In a hollow robot joint, this piece closes the motor's rear end and carries what lies behind it. Datum: the rear face of the motor sleeve, on the axis; rearward is positive.

- Sleeve: bore 160 mm, outside 184 mm, four M6 threads on a 172 mm circle from 0°.
- Rotor bearing 6910 (50 × 72 × 12), front face at −5 mm, with a wave spring behind it that needs 2 mm when pressed. The shaft continues at 49 mm diameter.
- Brake: 124 mm across, 32 mm long, up to 22 N m, seated at +14 mm, with three M6 × 45 screws on 112 mm from 0°.
- Four M4 pillars for a circuit board, at +16 mm on 138 mm from 45°.
- An 8.5 mm motor lead passes at 105°, 71 mm from the axis, and the winding thermistor's 1.6 mm lead just outside it, at 76 mm, both with their plugs already fitted.
- 300 a year.

The rotor must run true in the stator, so the pilot that enters the sleeve and the bearing seat are turned in one chucking. That makes it a lathe part, in 6061-T6.

The pilot is 159.94 mm, with 0.06 mm of play. The 72 mm seat is 14 mm deep, for 12 mm of bearing and 2 mm of spring, and ends on a 5 mm floor. A 54 mm bore passes the shaft with 2.5 mm all round.

Behind, a recess 2 mm deep centres the brake. Its threads run through 19 mm of metal, of which the screws use 45 − 32 = 13 mm, just over twice their diameter.

A plug would not pass a hole sized for its lead. The two leads therefore share a notch, 10 mm wide and open at the rim, into which they are laid sideways.

CAD program (OpenSCAD, mm):

```openscad
// End shield L. z = 0 is the joint's output face; the datum, the sleeve's rear face, lies at z = 222.

$fn = 96;
eps = 0.01;

DRILL_POINT = 140;
PILOT_PLAY = 0.06;
LEAD_IN = 0.6;
RECESS = 2;
SHIELD_SPIGOT = 5;
LEAD_ANGLE = 105;

// Bolts: [thread, pitch circle, number, first angle]
shield_bolts = [6, 172, 4, 0];
brake_bolts = [6, 112, 3, 0];
spacer_bolts = [4, 138, 4, 45];
shield_clear = 6.6;
spacer_screw = 6;  // screw length
spacer_pitch = 0.7;
spacer_core = 3.3;

hub_z = 72;
flange_t = 23;
bearing = [50, 72, 12];  // bore, outer diameter, width
stator_d = 160;
sleeve_d = 184;
sleeve_l = 127;
shield_t = 16;
lead = [71, 10];
brake_d = 124;

flange_z = hub_z + flange_t;  // back of the motor flange
shield_z = flange_z + sleeve_l;
shield_top = shield_z + shield_t;
brake_z = shield_top - RECESS;

front = shield_z - SHIELD_SPIGOT;
spigot = (stator_d - PILOT_PLAY) / 2;
spring_z = front + bearing[2];  // the wave spring behind the rear bearing
floor_z = spring_z + 2;

// Corners [r, z, chamfer] of a section, as plain points.
function chamfered(points) = [
    for (k = [0 : len(points) - 1])
        let (n = len(points), p = points[k], here = [p[0], p[1]])
            each len(p) > 2
                ? [for (j = [k + n - 1, k + 1])
                    let (q = points[j % n], d = [q[0], q[1]] - here)
                        here + d / norm(d) * p[2]]
                : [here]
];

shield_profile = [
    [bearing[0] / 2 + 2, floor_z],
    [bearing[1] / 2, floor_z],
    [bearing[1] / 2, front, LEAD_IN],
    [spigot, front, LEAD_IN],
    [spigot, shield_z],
    [sleeve_d / 2, shield_z, 0.4],
    [sleeve_d / 2, shield_top, 0.4],
    [brake_d / 2, shield_top, 0.4],
    [brake_d / 2, brake_z],
    [bearing[0] / 2 + 2, brake_z]
];

module circle_of(bolts) {
    for (k = [0 : bolts[2] - 1])
        rotate(bolts[3] + 360 * k / bolts[2])
            translate([bolts[1] / 2, 0, 0])
                children();
}

// A through hole between two heights.
module drill(d, bottom, top) {
    translate([0, 0, bottom - eps])
        cylinder(d = d, h = top - bottom + 2 * eps);
}

// A blind thread down from z = 0, with its core drill's point below.
module tapped(d, core, pitch, length) {
    depth = ceil(length + 1.6 * pitch);
    drilled = depth + 1.6 * pitch;
    rotate_extrude()
        polygon([
            [0, eps], [d / 2, eps], [d / 2, -depth],
            [core / 2, -depth], [core / 2, -drilled],
            [0, -drilled - core / 2 / tan(DRILL_POINT / 2)]
        ]);
}

// the motor's leads are laid into this notch with their plugs on
module lead_notch() {
    rotate(LEAD_ANGLE)
        translate([0, 0, front - 1])
            linear_extrude(shield_top - front + 2)
                hull()
                    for (x = [lead[0], lead[0] + 20])
                        translate([x, 0])
                            circle(d = lead[1]);
}

difference() {
    rotate_extrude($fn = 360)
        polygon(chamfered(shield_profile));

    lead_notch();

    // screw holes
    circle_of(shield_bolts)
        drill(shield_clear, shield_z, shield_top);

    // spacer threads
    translate([0, 0, shield_top])
        circle_of(spacer_bolts)
            tapped(spacer_bolts[0], spacer_core, spacer_pitch, spacer_screw);

    // brake threads
    circle_of(brake_bolts)
        drill(brake_bolts[0], front, brake_z);
}
```
